A pool robot is hooked off the floor with a pole and then carried in one hand, full of water. This part takes that load and passes it to the hood. Datum: x across, y along travel from the wheel axle (rear positive), z from the floor, in mm.

- Load: 80 N upward at x 0, y 162, z 168
- Hood: flat steps at z 141 on both sides, outside x ±94 at y −17 and ±83 at y 98; screws of 2.9 mm from below at (±103.5, 18) and (±98.5, 72)
- The hood's rear edge is at y 116, z 158; leave at least 30 for fingers or hook
- A water jet leaves rearward below z 140, from an outlet whose top edge stands at y 146, z 145 in the middle
- On the −x side, a 14 mm hub turns on an axis along x at y −7, z 149.5, from x −120 to −103.5, and its paddle swings above it; its 8 mm shaft runs on inward to x −81, through a bearing lug of the hood at x −103.2 to −100.6, y −14 to 0, up to z 156
- A separate strip will close the grip's underside
- Sun and chlorine; visible; 50,000 a year

Sun rules out plain ABS, so this is a U-shaped loop in moulded ASA. It is a channel open below, 2.5 to 4 mm thick: a solid grip would sink and cool slowly.

The legs lie along the steps and rise behind the hood to a grip 17.5 mm wide. It leaves about 37 mm in front for fingers or a hook. Lower down, the outlet's top edge leaves only about 19 mm to the grip's inner foot, not the 30 that fingers need to close round it. The legs must rise 13 mm more behind the hood before the part is made: the foot then stands 7.5 mm behind that edge and 30 mm above it, which leaves 31 mm. The load stays on the same upright line, so the sums below hold. As drawn, the legs still lack this rise, and the grip's underside is at z 160 in the middle, so the jet passes below.

Lifting tips the loop about its front bosses, so each rear screw sees 80 × 144 / (2 × 54) = 107 N, held by a long boss with an 11 mm deep pilot. There each leg also bends most: 40 N × 90 mm on a section of about 400 mm³ gives 9 MPa, low for ASA. The middle of the grip bends as hard, since the line through each side's screws passes 90 mm beside the load, and it has only about 180 mm³ without its strip. That gives 20 MPa, about half of ASA's yield stress of 40 to 50 MPa and enough for short lifts.

The leg on the −x side is notched for the hub, ahead of the screws where little load passes, and a cross wall closes the channel behind the notch. Posts inside the grip give the closing strip something to be cemented against. Small holes let most of the trapped air out. They are cut from z 148 upward, since the channel's sloping roof lies at about z 149.3 to 150.6 over the two in the legs: a cut from z 150 would leave about half of each closed.

CAD program (build123d, mm):

```python
"""Handle."""

import math
from build123d import *

Z = Vector(0, 0, 1)
SIDES = (1, -1)
DRAFT = 1
HANDLE_WALL = 3.6
BOSS = 6.8
PILOT = 2.3
GAP = 0.3  # between covers
STEP_Z = 141
HANDLE_Y = -17
HANDLE_FOOT_IN = [(95.4, HANDLE_Y + GAP, 141.4), (94.5, 18, 141.5), (92.8, 50, 141.6), (89, 82, 141.6), (81.5, 112, 146), (68, 138, 157), (49, 150, 161),
                  (24, 153, 162), (0, 153.5, 162)]
HANDLE_TOP_IN = [(96.4, HANDLE_Y + GAP, 158.7), (95.4, 18, 158.8), (93.7, 50, 159.3), (90, 82, 161), (82.8, 113, 165), (69.5, 140, 169.5), (50, 153, 172),
                 (25, 156, 173), (0, 156.5, 173)]
HANDLE_BROW = [(104.3, HANDLE_Y + GAP, 157), (102, 18, 157.2), (100.5, 50, 158), (96.5, 84, 160), (88.5, 115.5, 165), (74, 143.5, 170), (53, 159.5, 173),
               (26.5, 162.5, 174), (0, 163, 174)]
HANDLE_SHOULDER = [(114.5, HANDLE_Y + GAP, 151), (112, 18, 151), (109, 52, 151.5), (103, 86, 154), (92.5, 118, 160.5), (78, 146.5, 167), (55.5, 164.5, 170.5),
                   (27.5, 168.5, 171.5), (0, 169, 171.5)]
HANDLE_FOOT_OUT = [(123.3, HANDLE_Y + GAP, 141.4), (120, 18, 141.5), (116.6, 53, 141.6), (111, 87, 141.6), (97, 119, 146), (80, 148, 156), (57, 166.5, 159),
                   (28.5, 170.5, 160), (0, 171, 160)]
HANDLE_SCREWS = [(s * x, y) for s in SIDES for x, y in ((103.5, 18), (98.5, 72))]
HANDLE_VENTS = [(s * x, y) for s in SIDES for x, y in ((106, 38), (69, 149))]
LINER_FROM, LINER_T = 118, 2.8  # from there back the grip's underside is closed
PIVOT_Y = -7
PIVOT_Z = 149.5
HUB_TO = -103.5


def tan(degrees):
    return math.tan(math.radians(degrees))


def peg(at, d, length, way=Z, draft=DRAFT):
    """A round boss or core pin, d across at its root."""
    root = Plane(at, z_dir=way)
    return Solid.make_cone(d / 2, d / 2 - length * tan(draft), length, root) if draft else Solid.make_cylinder(d / 2, length, root)


def bore(at, d, length, way=Z):
    return peg(at, d, length, way, 0)


def pilot(at, depth, way=Z, d=PILOT):
    """A thread-forming screw's hole with its lead-in."""
    return spun([(0, 0), (d / 2 + 0.35, 0), (d / 2 + 0.04, 0.5), (d / 2 + 0.04 - depth * tan(0.55), depth), (0, depth)]).moved(Plane(at, z_dir=way).location)


def brick(x0, x1, y0, y1, z0, z1):
    return Solid.make_box(abs(x1 - x0), abs(y1 - y0), abs(z1 - z0), Plane((min(x0, x1), min(y0, y1), min(z0, z1))))


def shape(points, r=0):
    """A flat outline with rounded corners; a third number gives a corner its own radius."""
    clockwise = sum(a[0] * b[1] - b[0] * a[1] for a, b in zip(points, points[1:] + points[:1])) < 0
    face = Face(Wire.make_polygon([p[:2] for p in (points[::-1] if clockwise else points)]))
    for x, y, *own in points:
        if radius := own[0] if own else r:
            face = face.fillet_2d(radius, [face.vertices().sort_by_distance((x, y, 0))[0]])
    return face


def oblong(w, l, r=0, x=0, y=0):
    return shape([(x - w / 2, y - l / 2), (x + w / 2, y - l / 2), (x + w / 2, y + l / 2), (x - w / 2, y + l / 2)], r)


def pad(face, start, end, draft=DRAFT, on=Plane.XY):
    """The outline drawn from one height to another, narrowing by the draft on its way."""
    solid = Solid.extrude(face, Z * abs(end - start))
    if draft:
        solid = solid.draft([f for f in solid.faces() if abs(f.normal_at().Z) < 0.5], Plane.XY, draft)
    return (solid if end > start else solid.mirror(Plane.XY)).moved(on.location * Location((0, 0, start)))


def spun(profile):
    """A profile of (radius, z) turned about Z."""
    return Solid.revolve(shape(profile).moved(Plane.XZ.location), 360, Axis.Z)


def mix(a, b, share):
    return [Vector(p) * (1 - share) + Vector(q) * share for p, q in zip(a, b)]


def sewn(faces):
    solid = Solid(Shell(faces)).fix()
    return solid if solid.volume > 0 else Solid(-solid.shell())


def rail(half):
    """A U-shaped edge from its end at +x to the middle, and on to its mirror image."""
    half = [Vector(p) for p in half]
    points = half + [Vector(-p.X, p.Y, p.Z) for p in half[-2::-1]]
    return Edge.make_spline(points, parameters=list(range(len(points))))


def rail_body(edges):
    """A solid whose section is the polygon through these edges."""
    walls = [Face.make_surface_from_curves(a, b) for a, b in zip(edges, edges[1:] + edges[:1])]
    return sewn(walls + [Face(Wire.make_polygon([e @ end for e in edges])) for end in (0, 1)])


def shaft_slot():
    """The way of the paddle's shaft through the handle's inner wall, open below."""
    return pad(shape([(PIVOT_Y - 5.2, 135), (PIVOT_Y + 5.2, 135), (PIVOT_Y + 4.6, PIVOT_Z + 4.7, 4), (PIVOT_Y - 4.6, PIVOT_Z + 4.7, 4)]), -101, -88, 0, Plane.YZ)


def handle_rails(under=0):
    """Half edges of the handle's section from the inner foot over the top to the outer foot, so far under its face."""
    out = [Vector(b[0] - a[0], b[1] - a[1], 0).normalized() for a, b in zip(HANDLE_FOOT_IN, HANDLE_FOOT_OUT)]
    moved = lambda half, across, up: [Vector(p) + w * across + Z * up for p, w in zip(half, out)]
    return [moved(HANDLE_FOOT_IN, under * 0.85, 0), moved(HANDLE_TOP_IN, under * 0.85, -under), moved(HANDLE_BROW, -under * 0.3, -under),
            moved(HANDLE_SHOULDER, -under * 0.7, -under * 0.7), moved(HANDLE_FOOT_OUT, -0.05 - under, 1.2), moved(HANDLE_FOOT_OUT, -under, 0)]


def handle_body(under):
    return rail_body([rail(half) for half in handle_rails(under)])


def paddle_notch():
    return pad(shape([(-131, HANDLE_Y - 2), (HUB_TO + 3.8, HANDLE_Y - 2), (HUB_TO + 3.8, PIVOT_Y + 10.5), (-131, PIVOT_Y + 10.5)]), 170, 135)


def liner_body(low, high, wider=0):
    """A strip between the handle's inner walls, from low to high above their feet, in tenths of the walls' height; on the inner side it lies one tenth higher."""
    foot_in, top_in, _, shoulder, lip, _ = handle_rails(HANDLE_WALL)
    up = lambda a, b, h: [p + (q - p) * (h / 10) for p, q in zip(a, b)]
    section = [(up(foot_in, top_in, h + 1), up(lip, shoulder, h)) for h in (low, high)]
    halves = [mix(section[0][0], section[0][1], -wider), mix(section[1][0], section[1][1], -wider), mix(section[1][1], section[1][0], -wider),
              mix(section[0][1], section[0][0], -wider)]
    return rail_body([rail(half) for half in halves]).intersect(brick(-120, 120, LINER_FROM, 190, 130, 190)).solid()


with BuildPart() as handle:
    add(rail_body([rail(half) for half in handle_rails() + handle_rails(HANDLE_WALL)[::-1]]))
    # bosses, and the wall behind the paddle's notch
    within = handle_body(HANDLE_WALL / 2)
    add([peg((x, y, 160), BOSS + 0.6, 160 - STEP_Z, -Z).intersect(within.fuse(brick(-110, 110, 5, 80, STEP_Z - 1, 145))).solid() for x, y in HANDLE_SCREWS])
    add(pad(oblong(40, 3, 0, -110, PIVOT_Y + 11), 160, 142.5, 0.6).intersect(within).solid())
    # posts that the grip's liner is cemented against
    posts = [peg((s * p.X, p.Y, 176), 3.6, 22, -Z) for p in mix(HANDLE_FOOT_IN, HANDLE_FOOT_OUT, 0.5)[5:] for s in SIDES if s > 0 or p.X]
    add([post.intersect(within).solid().cut(liner_body(-25, LINER_T)) for post in posts])
    add(paddle_notch(), mode=Mode.SUBTRACT)
    add(shaft_slot(), mode=Mode.SUBTRACT)
    # the vents start below the lowest part of the legs' sloping roof
    add([pilot((x, y, STEP_Z), 11) for x, y in HANDLE_SCREWS] + [bore((x, y, 148), 2, 27) for x, y in HANDLE_VENTS], mode=Mode.SUBTRACT)

result = handle.part
```
